Under a tracked robot's hull run three square cross members. A removable track frame bolts to each end of them, and this part makes that joint.
- It is welded to the end of a 38.1 mm square tube with 3 mm walls, centred on it.
- It seats on a steel pad 96 mm long, 38.1 mm high and 12.7 mm thick, with two M10 threads 64 mm apart on the tube's horizontal centreline.
- Cap screws with 20 mm washers go in from the tube's side.
- At a 3 g jolt each joint carries 1,620 N upward, 50 mm outboard of the joint face.
- The closed tube must be able to breathe while it is welded.
- Mud and water reach it.
- Quantity: 240 a year.

The joint sees 1,620 N × 50 mm = 81 Nm, which tries to tip the joint about the pad's upper edge. The two screws, 19 mm below that edge, share 4.3 kN.

Each screw sits 13 mm outside the tube's wall, so the plate bends there with 2,130 × 13 = 27,700 N·mm. At 48 mm high and 6.35 mm thick the stress is about 86 MPa, comfortable for S235.

The 48 mm height also leaves a 5 mm ledge above and below the tube for a fillet weld. Toward the screws the outline tapers to 15 mm end radii, which still carry the whole washer. The washers stop 3 mm short of the tube, which is too tight for a plain fillet: the tube is welded down its sides too, a 3 mm fillet there fills the gap, and a washer slightly off centre rides up on the bead. The tube's designer is therefore asked to bevel the ends of its two side walls, 2 mm at 45 degrees. The side welds lie in these bevels and may stand out no more than 1 mm from the tube, which leaves 2 mm. A washer can stray 0.75 mm toward the tube, 0.5 mm by the play in the plate's hole and 0.25 mm by its own, and still clears the bead by 1.2 mm. The model below draws only the plate. The screw holes are 11 mm, and an 8 mm hole in the middle vents the tube. Everything is one flat laser-cut outline, painted with the hull.

The model, in OpenSCAD:

```openscad
// Cross flange.

$fn = 96;

HEAVY = 6.35;
CLEAR_10 = 11;
FLANGE_PITCH = 64;
FLANGE_END_R = 15;
FLANGE_H = 48;
CORNER_R = 4;
VENT_D = 8;
SIDES = [1, -1];

module outline() {
    hull()
        for (i = SIDES) {
            translate([i * FLANGE_PITCH / 2, 0])
                circle(FLANGE_END_R);
            for (j = SIDES)
                translate([i * (FLANGE_H / 2 - CORNER_R), j * (FLANGE_H / 2 - CORNER_R)])
                    circle(CORNER_R);
        }
}

linear_extrude(HEAVY)
    difference() {
        outline();
        for (s = SIDES)
            translate([s * FLANGE_PITCH / 2, 0])
                circle(d = CLEAR_10);
        circle(d = VENT_D);  // the middle hole vents the tube
    }
```
